To hold a tilting cradle while it is being machined, a ring piston pinches this part against a fixed housing face, with 47.8 kN at the lowest oil pressure and 66.9 kN at the highest; it must hold 700 N m at the lowest and 900 at the highest, with a friction of 0.1 on each face in gear oil. The piston presses from 178 mm across outward, in a housing bore of 192. At the middle, the part is clamped between a hub and a ring, both 112 across, by twelve M8 screws on a 95 circle, round a 70 mm trunnion; released, it turns at up to 25 rpm, 0.05 mm from the housing's face, and closing the brake must hardly push the trunnion along its axis. Thirty are needed a year.

This disc has to be stiff in torsion but soft along its axis, which a thin flat sheet is. It is laser-cut from hardened spring-steel strip, 1 mm thick, and its edges are brushed.

At 190 mm across it clears the bore by 1 mm all round, and is pinched at a mean radius of 92. The lowest pressure then gives 47,800 x 2 x 0.1 x 0.092 = 880 N m, and the highest 66,900 x 2 x 0.1 x 0.092 = 1,230, before the piston's return spring takes its share.

Between hub and piston 33 mm of the disc is free. Flexing it 0.05 mm to the housing takes about 206,000 x (1/33)³ x 455 x 0.05 = 130 N, and that is all the trunnion feels of the piston's force. At the hub's edge, 900 N m shears the sheet with 16,100 / 352 = 46 N/mm².

Twelve 9 mm holes pass the clamping screws, and the 70.4 bore clears the trunnion.

The model, in build123d:

```python
"""Tilt brake disc."""

from math import cos, radians, sin, tan
from typing import NamedTuple
from build123d import *

PX = (1, 0, 0)
PY = (0, 1, 0)
PZ = (0, 0, 1)
NZ = (0, 0, -1)
CUT = Mode.SUBTRACT
STANDING = (Align.CENTER, Align.CENTER, Align.MIN)
G18, G38, UNF34 = 9.73, 16.66, 19.05  # ISO 228 G1/8 and G3/8; 3/4-16 UNF
PITCH = {3: 0.5, 4: 0.7, 5: 0.8, 6: 1, 8: 1.25, 10: 1.5, 12: 1.75, 16: 1.5, 32: 1.5, G18: 0.907, G38: 1.337, UNF34: 1.588}
CLEARANCE = {3: 3.4, 4: 4.5, 5: 5.5, 6: 6.6, 8: 9, 10: 11, 12: 13.5}
COUNTERBORE = {4: 8, 5: 10, 6: 11, 8: 14, 10: 18, 12: 20}


class Holes(NamedTuple):
    """Like holes: their mouths, the drill's way, and a counterbore's (diameter, depth). With a pitch they are tapped."""

    places: list
    along: tuple
    d: float
    depth: float
    pitch: float = 0
    counterbore: tuple = ()
    ream: bool = False  # H7: reamed, or bored
    lead_in: float = 0
    slope: float = 45  # of the lead-in, to the hole's axis


def tapped(places, along, d, depth):
    return Holes(places, along, d, depth, PITCH[d])


def clear(places, along, screw, depth, sunk=0):
    return Holes(places, along, CLEARANCE[screw], depth, counterbore=(COUNTERBORE[screw], sunk) if sunk else ())


def reamed(places, along, d, depth):
    return Holes(places, along, d, depth, ream=True)


def polar(r, angle):
    return r * cos(radians(angle)), r * sin(radians(angle))


def circle(d, n, start=0):
    return [polar(d / 2, start + 360 * k / n) for k in range(n)]


def on(axis, level, points):
    """Points of a face across that axis, as places: X takes (y, z), Y takes (x, z), Z takes (x, y)."""
    return [{"X": (level, u, v), "Y": (u, level, v), "Z": (u, v, level)}[axis] for u, v in points]


def outline(corners):
    with BuildSketch() as sketch:
        Polygon(*[corner[:2] for corner in corners], align=None)
        for u, v, *radius in corners:
            if any(radius):
                fillet(sketch.vertices().sort_by_distance((u, v, 0))[0], radius[0])
    return sketch.sketch


def disc(d, bore=0, at=(0, 0)):
    with BuildSketch() as sketch, Locations(at):
        Circle(d / 2)
        if bore:
            Circle(bore / 2, mode=CUT)
    return sketch.sketch


def prism(axis, section, start, end, mode=Mode.ADD):
    """Extrudes a sketch, or a list of corners, along that axis of the open part."""
    plane, way = {"X": (Plane.YZ.offset(start), PX), "Y": (Plane.XZ.offset(-start), PY), "Z": (Plane.XY.offset(start), PZ)}[axis]
    extrude(plane * (outline(section) if isinstance(section, list) else section), amount=end - start, dir=way, mode=mode)


def drill(*groups):
    """Cuts holes in the open part. The drill goes two pitches deeper than the tap."""
    for holes in groups:
        with Locations(*[Plane(place, z_dir=holes.along) for place in holes.places]):
            Cylinder(holes.d / 2, holes.depth, align=STANDING, mode=CUT)
            if holes.pitch:
                Cylinder(round(holes.d - holes.pitch, 1) / 2, holes.depth + 2 * holes.pitch, align=STANDING, mode=CUT)
            if holes.counterbore:
                Cylinder(holes.counterbore[0] / 2, holes.counterbore[1], align=STANDING, mode=CUT)
            if holes.lead_in:
                Cone(holes.d / 2 + holes.lead_in, holes.d / 2 - holes.lead_in, 2 * holes.lead_in / tan(radians(holes.slope)), align=STANDING, mode=CUT)


TIGHT = 0.01  # pull dowels and hardened pins are m6 in N7 holes, and slide into what comes off them


class Brake(NamedTuple):
    bore: float  # the ring piston runs between the housing's bore and the cover's boss
    boss: float
    rim: float  # inside diameter of the face that pinches the disc
    cover_d: float
    cover_screws: list
    hub_d: float
    hub_screws: list
    shaft_d: float
    torque: float  # N m that it must hold at the highest oil pressure

    @property
    def land(self):
        """The piston rests on the cover within this diameter, and oil gets behind the rest of it."""
        return self.boss + 10

    @property
    def piston_circle(self):
        return self.rim - 2 - BACKING_WIDTH

    @property
    def boss_circle(self):
        return self.piston_circle - 2 * (BACKING_WIDTH + SPRING_SPAN)

    @property
    def boss_screws(self):
        return circle(self.boss_circle, SPRING_SCREWS)

    @property
    def boss_dowels(self):
        return circle(self.boss_circle, BOSS_DOWELS, 180 / SPRING_SCREWS)

    @property
    def ledge(self):
        """Inside diameter of the piston's ledge, on which the spring disc lies."""
        return self.piston_circle - BACKING_WIDTH - 2 * CLAMP_R

    @property
    def piston_screws(self):
        return circle(self.piston_circle, SPRING_SCREWS, 180 / SPRING_SCREWS)

    @property
    def cover_holes(self):
        return clear(on("Z", -BRAKE_COVER_T, self.cover_screws), PZ, 6, BRAKE_COVER_T, sunk=5)

    @property
    def boss_taps(self):
        return tapped(on("Z", PISTON_FRONT, self.boss_screws), NZ, SPRING_SCREW, 7)

    @property
    def boss_dowel_holes(self):
        return reamed(on("Z", PISTON_FRONT, self.boss_dowels), NZ, BOSS_DOWEL_D - TIGHT, BOSS_DOWEL_SUNK + 0.5)

    @property
    def spring_dowel_holes(self):
        return reamed(on("Z", 0, self.boss_dowels), PZ, BOSS_DOWEL_D + 2 * TIGHT, SPRING_T)

    @property
    def piston_taps(self):
        return tapped(on("Z", PISTON_LEDGE, self.piston_screws), NZ, SPRING_SCREW, 7)

    def hub_holes(self, start, end):
        return clear(on("Z", start, self.hub_screws), PZ, 8, end - start)


TILT_BRAKE = Brake(192, 112, 178, 220, circle(206, 12, 15), 112, circle(95, 12), 70, 900)
BRAKE_COVER_T = 12
PISTON_BACK = 8
PISTON_FRONT = 22
DISC_T = 1
SPRING_T = 0.8
SPRING_SPAN = 22
BACKING_WIDTH = 12
CLAMP_R = 1  # on the two edges that the piston's return spring, a flat disc, bends over: the inner backing's and the piston's ledge's
SPRING_SCREW, SPRING_SCREWS = 5, 12  # size and count on each ring
BOSS_DOWELS = 6
BOSS_DOWEL_D = 5
BOSS_DOWEL_SUNK = 7
SPRING_PRELOAD = 0.2  # the piston's ledge stands this far above the boss, and dishes the flat spring disc
PISTON_LEDGE = PISTON_FRONT + SPRING_PRELOAD - PISTON_BACK
brake = TILT_BRAKE

with BuildPart() as plate:
    prism("Z", disc(brake.bore - 2, brake.shaft_d + 0.4), 0, DISC_T)
    drill(brake.hub_holes(0, DISC_T))

result = plate.part
```
